Two of these side by side push the crank of a toggle clamp round to its lock, each carrying up to 15.6 kN in compression; that makes 4,800 a year. One joins two hardened pins of 15.97 mm diameter, 37 mm apart, which must turn with it and not slide in it. One pin circles the clamp's shaft at 32 mm radius, the other runs on a straight line 37 mm from the shaft's axis, and through the 120 degrees of swing from the square position the link must pass a fixed pad of 18.5 mm radius round that axis. Sideways it has 3.2 mm between crank and roller, in grease.

A flat plate does this job, so it is laser-cut from 3 mm 42CrMo4, which leaves 0.2 mm of the side room as play. Both eyes are reamed in one jig, to keep the 37 mm alike in every link, then hardened and honed to 15.94 mm. That gives a 0.03 mm press on the pins, so nothing slides in the eyes. Their rims are broken 0.2 mm to start the pins.

The ends are 24 mm round, 4 mm of steel about each eye. With straight sides of that width the link would strike the pad: about 25 degrees from lock its centreline comes within 28.9 mm of the shaft's axis, and 28.9 − 12 is less than 18.5. An arc on each side narrows the middle to 18 mm and leaves about 1 mm clear. The waist then carries 15,600 / (18 × 3) = 290 MPa.

The model, in CadQuery:

```python
"""Link."""

import cadquery as cq

SHAFT_OFFSET = 37
LINK = SHAFT_OFFSET                   # the links stand square when the crank lies level
PIN_D = 16
PIN_PLAY = 0.03
PIN_PRESS = 0.03
LINK_T = 3
LINK_W = 24
LINK_WAIST = 18
LINK_EYE, LINK_EDGE = PIN_D - PIN_PLAY - PIN_PRESS, 0.2
WAIST_R = (LINK ** 2 + LINK_WAIST ** 2 - LINK_W ** 2) / (4 * (LINK_W - LINK_WAIST))

reach = LINK_W / (LINK_W + 2 * WAIST_R)
x, y = LINK / 2 * reach, (LINK_WAIST / 2 + WAIST_R) * reach

link = (
    cq.Workplane("XY")
    .moveTo(x, y)
    .threePointArc((LINK / 2, LINK_WAIST / 2), (LINK - x, y))
    .threePointArc((LINK + LINK_W / 2, 0), (LINK - x, -y))
    .threePointArc((LINK / 2, -LINK_WAIST / 2), (x, -y))
    .threePointArc((-LINK_W / 2, 0), (x, y))
    .close()
    .pushPoints([(0, 0), (LINK, 0)])
    .circle(LINK_EYE / 2)
    .extrude(LINK_T)
    .edges(cq.selectors.RadiusNthSelector(0))
    .chamfer(LINK_EDGE)
)

result = link
```
